- The pivot of a hand-turned latch lever that keeps a drone's folding arm up on the ground.
- It stands in an aluminium seat, 8 mm in diameter and 5.5 mm deep, with an M4 thread below the seat's floor.
- The aluminium lever has an 8 mm bore, 8 mm long, and above it a round recess 11.5 mm in diameter and 5 mm deep. A wave washer under the lever works at 0.8 mm height.
- The lever swings through about 160 degrees, many times a season, in dust and spray residue. It must turn without wobble and must not lift off.
- Side load: 320 N, acting 6.4 mm above the mouth of the seat.
- Yearly need: 1,200.

The length does the setting: 5.5 mm in the seat, 0.8 mm for the washer and 8 mm in the lever make a 14.3 mm shank. Tightened onto the seat's floor, it leaves the washer at its working height however hard the screw is pulled.

Grit between lever and pivot would wear a soft pin, so I turn it from 420 stainless, harden it and grind the shank to 7.97 mm. That leaves 0.03 mm of play in the 8 mm bores.

An 11 mm head, 1.5 mm thick, keeps the lever down and fits its recess. A 4.2 mm bore passes the M4 screw that holds it down.

The side load bends the shank with 320 × 6.4 = 2.0 N m. The hollow section has 46 mm³, so the stress is about 45 MPa, far below what the hardened steel bears.

Under the head a round undercut of 0.5 mm radius gives the grinding wheel its run-out and spares the hardening a sharp corner.

CAD program (FreeCAD, mm):

```python
"""Lever spindle, drawn upside down: the underside of its head lies at z = 0, and the shank points up."""

import FreeCAD as App
import Part
from FreeCAD import Vector

LEAD_IN = 0.4  # chamfer at the shank's end
LEVER_SINK_Z = 8
LEVER_LIFT = 0.8  # working height of the wave washer beneath it
SPINDLE_D, SPINDLE_PLAY, SPINDLE_SUNK = 8, 0.03, 5.5  # it stands in its seat, so that its screw bears no bending
SPINDLE_HEAD_D, SPINDLE_HEAD_H, SPINDLE_BORE = 11, 1.5, 4.2
SPINDLE_RELIEF = 1  # a round undercut at the head, for the quench and the grinding wheel
SPINDLE_L = SPINDLE_SUNK + LEVER_LIFT + LEVER_SINK_Z

shank = SPINDLE_D - SPINDLE_PLAY
outline = Part.makePolygon([
    Vector(shank / 2, 0, SPINDLE_RELIEF),
    Vector(shank / 2, 0, SPINDLE_L - LEAD_IN),
    Vector(shank / 2 - LEAD_IN, 0, SPINDLE_L),
    Vector(SPINDLE_BORE / 2, 0, SPINDLE_L),
    Vector(SPINDLE_BORE / 2, 0, -SPINDLE_HEAD_H),
    Vector(SPINDLE_HEAD_D / 2, 0, -SPINDLE_HEAD_H),
    Vector(SPINDLE_HEAD_D / 2, 0, 0),
    Vector(shank / 2, 0, 0),
])
relief = Part.Arc(
    Vector(shank / 2, 0, 0),
    Vector(shank / 2 - SPINDLE_RELIEF / 2, 0, SPINDLE_RELIEF / 2),
    Vector(shank / 2, 0, SPINDLE_RELIEF),
).toShape()
profile = Part.Face(Part.Wire(outline.Edges + [relief]))
spindle = profile.revolve(Vector(0, 0, 0), Vector(0, 0, 1), 360)

result = spindle
Part.show(result)
```
